The operator of a machine console needs a small desk on top of its cabinet, which also carries the monitor's hood.

Datum: the corner where the cabinet's front and top planes would meet; that edge is rounded to 42 mm.
- The door below stands 16 mm proud of the cabinet's front, is 512 mm wide and ends 161 mm below the datum. The desk should line up with it.
- Flat plates 1.5 mm thick close the desk's two ends.
- Four M6 screws come up through the cabinet's top, 215 mm either side of the middle, 80 and 235 mm back. They must not show.
- The hood's foot covers 252 to 345 mm back. Beneath it, wires drop through a cabinet opening of 420 × 50 mm centred 303 mm back.
- Hands, a keyboard, dust. 300 a year.

The desk is one skin, wrapped over the cabinet's front edge so that no seam meets the operator's wrists. It is 1.5 mm DC01, laser-cut, bent, welded to its end plates and powder-coated.

Its top lies 16 mm above the cabinet, the same step as the door's, so the front comes flush with the door. The front edge has an outer radius of 58 mm: the cabinet's 42 plus the 16 mm step, which keeps the gap even round the corner.

The skin is 509 mm wide, and the two end plates bring it to the door's 512. The front drops to 85 mm below the datum and turns back to the cabinet, which closes the gap and leaves 76 mm above the door.

At the back it runs to 348 mm, just past the hood's foot, and turns down. The space beneath leaves room for threaded bosses, so the screws stay hidden. An opening of 420 × 50 mm matches the cabinet's.

CAD program (build123d, mm):

```python
"""Desk."""

import math
from build123d import *

RIGHT, LEFT, BACK, FRONT, UP, DOWN = (Vector(v) for v in ((1, 0, 0), (-1, 0, 0), (0, 1, 0), (0, -1, 0), (0, 0, 1), (0, 0, -1)))
CUT = Mode.SUBTRACT
SHEET = 1.5
BODY_TOP = 990
BODY_ROUND = 42
DOOR_HALF = 256
DESK_RISE, DESK_LOW, DESK_BACK = 16, 905, 348
DESK_TOP = BODY_TOP + DESK_RISE
BOSS_L = DESK_RISE - SHEET
DESK_PORT = (420, 50, 303)
PORT_ROUND = 10


def outline(points):
    """A face in XY through corners (x, y) or (x, y, radius)."""
    spots = [Vector(p[0], p[1]) for p in points]
    corners = []
    for i, p in enumerate(points):
        if len(p) < 3:
            corners.append([spots[i]])
            continue
        a, b = ((spots[k % len(spots)] - spots[i]).normalized() for k in (i - 1, i + 1))
        half = math.radians(a.get_angle(b)) / 2
        corners.append([spots[i] + v * p[2] for v in (a / math.tan(half), (a + b).normalized() * (1 / math.sin(half) - 1), b / math.tan(half))])
    edges = []
    for corner, following in zip(corners, corners[1:] + corners[:1]):
        if len(corner) == 3:
            edges.append(Edge.make_three_point_arc(*corner))
        if (corner[-1] - following[0]).length > 1e-6:
            edges.append(Edge.make_line(corner[-1], following[0]))
    return Face(Wire(edges))


def rect(w, h, r=0, at=(0, 0)):
    return [(at[0] + a * w / 2, at[1] + b * h / 2, r)[:3 if r else 2] for a, b in ((-1, -1), (1, -1), (1, 1), (-1, 1))]


def across(x):
    """Sketch plane for y and z; it extrudes toward +x."""
    return Plane.YZ.offset(x)


def level(z):
    return Plane.XY.offset(z)


def datum(origin):
    """Lets features be sized from the machine's layout, while the piece keeps this point as its origin."""
    return Locations(-Vector(origin))


def pad(plane, points, thick, mode=Mode.ADD):
    """Extrudes a sketched outline."""
    add(Solid.extrude(plane * outline(points), plane.z_dir * thick), mode=mode)


def shifted(points, by, closed=False):
    """The line through these corners, moved to its left."""
    spots, out = [Vector(p[0], p[1]) for p in points], []
    for i, spot in enumerate(spots):
        sides = [(spots[(k + 1) % len(spots)] - spots[k]).normalized() for k in (i - 1, i) if closed or 0 <= k < len(spots) - 1]
        a, b = UP.cross(sides[0]), UP.cross(sides[-1])
        out.append(tuple(spot + (a + b) * (by / (1 + a.dot(b))))[:2])
    return out


def folded(points, t):
    """Section of a bent sheet whose metal lies left of the line; a third number is a bend's inner radius."""
    near, far = [p[:2] for p in points], shifted(points, t)
    for i in range(1, len(points) - 1):
        a, b, c = (Vector(p[0], p[1]) for p in points[i - 1:i + 2])
        r, left = points[i][2] if len(points[i]) > 2 else t, (b - a).cross(c - b).Z > 0
        near[i], far[i] = (*near[i], r + t * left), (*far[i], r + t * (not left))
    return near + far[::-1]


def desk_port(z):
    """The buttons' wires go down through here."""
    pad(level(z), rect(*DESK_PORT[:2], PORT_ROUND, (0, DESK_PORT[2])), -SHEET, CUT)


DESK_AT = (0, 0, BODY_TOP)
DESK_HALF = DOOR_HALF - SHEET

with BuildPart() as desk, datum(DESK_AT):
    line = [(DESK_BACK, BODY_TOP), (DESK_BACK, DESK_TOP), (-DESK_RISE, DESK_TOP, BODY_ROUND + BOSS_L), (-DESK_RISE, DESK_LOW), (0, DESK_LOW)]
    pad(across(-DESK_HALF), folded(line, SHEET), 2 * DESK_HALF)
    desk_port(DESK_TOP)

result = desk.part
```
